- Small door in the plastic column of a hospital robot. Technicians open it to reach tubes and plugs, often with gloves on and no tool at hand.
- Its seat is a recess in the column's front wall, 71 mm wide, 77 mm high and 1.5 mm deep, with 3.5 mm corners. The opening inside it is 46 × 58 mm.
- Two 6 mm magnets are glued flush into the seat's ledge, 29 mm either side of the middle.
- The wall is upright, leans 3° sideways, and is wiped with disinfectant. The door must lie flush, so that cloths don't catch.
- Load: its own weight, and the wiping.
- 60 a year.

The magnets in the ledge settle the material: the door has to be steel. DC01 sheet, 1.5 mm thick, fills the recess to its depth, so the face comes out flush. At 70 × 76 mm it has 0.5 mm of play all round, which leaves room for the powder coat that protects it from disinfectant. With its finger cup it weighs about 63 g, so the magnets hold only 0.6 N of weight.

With no tool allowed and no gap to grip, a finger needs somewhere to start. A notch 30 mm wide and 3 mm deep in the top edge does that for a bare fingernail only. It stays over the ledge, which is more than 9 mm wide there, so it doesn't open a way into the column.

A gloved hand needs more. Even with all the play at the top, the notch is 4 mm high, and the ledge closes it 1.5 mm down, so a gloved fingertip can't get in or hook behind the door. So the door has a hole 30 mm wide and 25 mm high in its middle, with a closed plastic cup glued behind: 15 mm deep, and reaching 10 mm up behind the hole's top edge, where the fingertip hooks. The cup's floor is level with the hole's lower edge, so disinfectant can run out. With 3 mm walls the cup is 36 × 41 mm outside. That passes the opening, even as the door tips out over its lower edge, and the cup ends more than 50 mm short of the tubes.

The corners have a 3 mm radius to follow the seat. The sheet is laser-cut, outline and hole, with no bends or threads. The cup is printed in PA12 and painted, so that disinfectant doesn't soak in. It is glued on after the powder coat, whose oven it wouldn't stand. The program draws sheet and cup as one solid.

CAD program (CadQuery, mm):

```python
"""Upper hatch. It hangs on two magnets before the tubes and plugs, and has a notch for a fingernail and a closed cup for a gloved fingertip."""

import cadquery as cq

HATCH_SIZE = (70, 76)
HATCH_T = 1.5
HATCH_NOTCH = (30, 3)
CUP_HOLE = (30, 25)
CUP_DEEP, CUP_HOOK, CUP_WALL = 15, 10, 3  # its room behind the sheet; its reach up behind the hole's top edge


def block(x, y, z, radius):
    """A box between limits, its upright edges rounded."""
    return (
        cq.Workplane("XY", origin=(x[0], y[0], z[0]))
        .box(x[1] - x[0], y[1] - y[0], z[1] - z[0], centered=False)
        .edges("|Z")
        .fillet(radius)
    )


def about(size, middle=0):
    return middle - size / 2, middle + size / 2


part = block(*map(about, HATCH_SIZE), (-HATCH_T, 0), 3)
part = part.cut(block(about(HATCH_NOTCH[0]), about(2 * HATCH_NOTCH[1], HATCH_SIZE[1] / 2), (-HATCH_T, 0), 2))

# The cup is a plastic piece, glued on, and drawn as one with the sheet; its floor is level with the hole's lower edge
(low, high), back = about(CUP_HOLE[1]), -HATCH_T - CUP_DEEP
part = (
    part.union(block(about(CUP_HOLE[0] + 2 * CUP_WALL), (low - CUP_WALL, high + CUP_HOOK + CUP_WALL), (back - CUP_WALL, -HATCH_T), 4 + CUP_WALL))
    .cut(block(about(CUP_HOLE[0]), (low, high), (-HATCH_T, 0), 4))
    .cut(block(about(CUP_HOLE[0]), (low, high + CUP_HOOK), (back, -HATCH_T), 4))
)

result = part
```
